Under a pool robot's lid hangs a filter basket. A finger press on this part must release its front edge, and nothing else may.

Datum (mm): floor z 0; y 0 midway between the axles, nose toward -y; x from the middle, symmetric.
- Pivot in the lid: y -107.5, z 229.5, on two 3 mm pins from x 29 to 45, free in the lid and knurled to 3.2 mm where they stand in this part.
- Pocket in the lid: x ±39, y -124.5 to -97.5, floor z 222.8. Floor openings: x 26.3 to 36.7, y -105.5 to -99.4.
- Basket shelf: underside z 217.8, with slots x 25.8 to 37.2, front edge y -106.3.
- Return spring: 7 across, on the pocket floor at y -117.5; 10 long and about 2 N at rest.
- Travel: 18 degrees, front edge down, then a stop.
- Load: 50 N downward from the full basket.
- Chlorinated water, grit. 60,000 a year.

The danger is a full basket working its own catch open. So both hooks carry the shelf almost exactly below the pivot: the load acts 0.2 mm behind it, which if anything closes the latch.

The hooks bite 2 mm under the shelf, 11.75 mm below the pivot. Pressed by 18 degrees, they swing back 3.6 mm and let go. Each leg is 9 mm wide and 2.5 mm thick; 25 N on its hook gives about 9 MPa. Slanted ends let the basket push the latch aside when it is swung shut.

Acetal suits a part that slides and flexes wet: it hardly swells and needs no grease. Its weak spot is chlorine, which even at pool strength can in time crack acetal that stays under stress, as it does round the pressed pins. A long soak in dosed water, with the pins in and the hooks loaded, is still to be done before the mould is ordered. The pin holes are 2.98 mm, tight on the pins' knurls, and blind, so the press has a stop.

Three low ribs on the pressing edge show the finger where to go, and a short peg below centres the spring.

The part in CadQuery (millimetres):

```python
"""Latch."""

import math
import cadquery as cq

WALL = 2.5
DRAFT = 0.6
SLOPE = math.tan(math.radians(DRAFT))
FAR = 200  # beyond the robot, for cutting bodies
PIN_HOLE_D = 2.98
LATCH_PIN = (29, 16)
POCKET_FLOOR = 222.8
LATCH_PIVOT, LATCH_X, LATCH_FRONT, LATCH_TOP = (-107.5, 229.5), 38, -123, 235
LATCH_LEG = (-105.5, -103)
LATCH_LEG_X = (27, 36)
LATCH_HOOK = 2.8
LATCH_SPRING_Y, LATCH_SPRING = -117.5, dict(wire=0.5, outer=7, active_coils=4, free_length=14, fitted_length=10)
SHELF_TOP = 220.3


def rounded(width, length, r):
    outline = cq.Sketch().rect(width, length)
    return outline.vertices().fillet(r).reset() if r else outline


def tub(x0, x1, y0, y1, z0, z1, r=0, draft=DRAFT):
    """A block with corners of radius r that has these sizes at z0 and narrows by its draft on the way to z1."""
    e = abs(z1 - z0) * math.tan(math.radians(draft))
    start = rounded(x1 - x0, y1 - y0, r)
    end = rounded(x1 - x0 - 2 * e, y1 - y0 - 2 * e, r and max(r - e, 0.3))
    return (
        cq.Workplane("XY", origin=((x0 + x1) / 2, (y0 + y1) / 2, z0))
        .placeSketch(start, end.moved(cq.Location(cq.Vector(0, 0, z1 - z0))))
        .loft(ruled=True)
    )


LATCH_UNDER = POCKET_FLOOR + LATCH_SPRING["fitted_length"]
LATCH_HOOK_Z = SHELF_TOP - WALL - 0.05


def make_latch():
    """It holds the basket in the lid. Its hooks lie straight below its pivot, so that no weight opens it."""
    y, z = LATCH_PIVOT
    front, back = LATCH_LEG
    under = LATCH_UNDER
    lean = (under - LATCH_HOOK_Z) * SLOPE

    latch = tub(-LATCH_X, LATCH_X, LATCH_FRONT, back + 0.4, LATCH_TOP, under, 2)
    for rib in (LATCH_FRONT + 2, LATCH_FRONT + 5, LATCH_FRONT + 8):
        latch = latch.union(tub(-LATCH_X + 5, LATCH_X - 5, rib - 0.7, rib + 0.7, LATCH_TOP - 0.5, LATCH_TOP + 0.8, 0, 10))

    # ears for the pins, and a beam between them
    ear = tub(LATCH_PIN[0] - 1.5, LATCH_X - 0.4, y - 3.4, y + 3.2, LATCH_TOP, z - 3.3)
    latch = latch.union(ear).union(ear.mirror("YZ"))
    latch = latch.union(tub(1 - LATCH_PIN[0], LATCH_PIN[0] - 1, front + 0.2, back - 0.1, under + 1, z - 3))

    # leg, with its hook and lead-in
    x0, x1 = LATCH_LEG_X
    inset = 8 / math.tan(math.radians(88))
    sides = (
        cq.Workplane("XY", origin=(0, 0, under + 2))
        .polyline([(x0 + inset, back - 7), (x1 - inset, back - 7), (x1, back + 1), (x0, back + 1)])
        .close()
        .extrude(-30, taper=DRAFT)
    )
    leg = (
        cq.Workplane("YZ")
        .polyline([
            (back + lean, under + 1),
            (front, under + 1),
            (front, LATCH_HOOK_Z),
            (front - LATCH_HOOK, LATCH_HOOK_Z),
            (front - LATCH_HOOK, LATCH_HOOK_Z - 1),
            (front + 1, LATCH_HOOK_Z - 7),
            (back - lean / 2, LATCH_HOOK_Z - 7),
        ])
        .close()
        .extrude(LATCH_X)
        .intersect(sides)
    )
    latch = latch.union(leg).union(leg.mirror("YZ"))

    floor = LATCH_PIN[0] + 0.2  # the pin holes are blind, so that the press has a stop
    pin_hole = (
        cq.Workplane("XY", origin=(0, y, z))
        .polyline([
            (floor - 0.5, 0),
            (floor - 0.5, PIN_HOLE_D / 2 - 0.5),
            (floor, PIN_HOLE_D / 2),
            (FAR, PIN_HOLE_D / 2),
            (FAR, 0),
        ])
        .close()
        .revolve(360, (0, 0, 0), (1, 0, 0))
    )
    latch = latch.cut(pin_hole).cut(pin_hole.mirror("YZ"))

    # the spring's seat
    seat_r = (LATCH_SPRING["outer"] - 1.6) / 2
    seat = cq.Solid.makeCone(
        seat_r,
        seat_r - 1.7 * math.tan(math.radians(15)),
        1.7,
        cq.Vector(0, LATCH_SPRING_Y, under + 0.5),
        cq.Vector(0, 0, -1),
    )
    return latch.union(cq.Workplane(obj=seat))


result = make_latch()
```
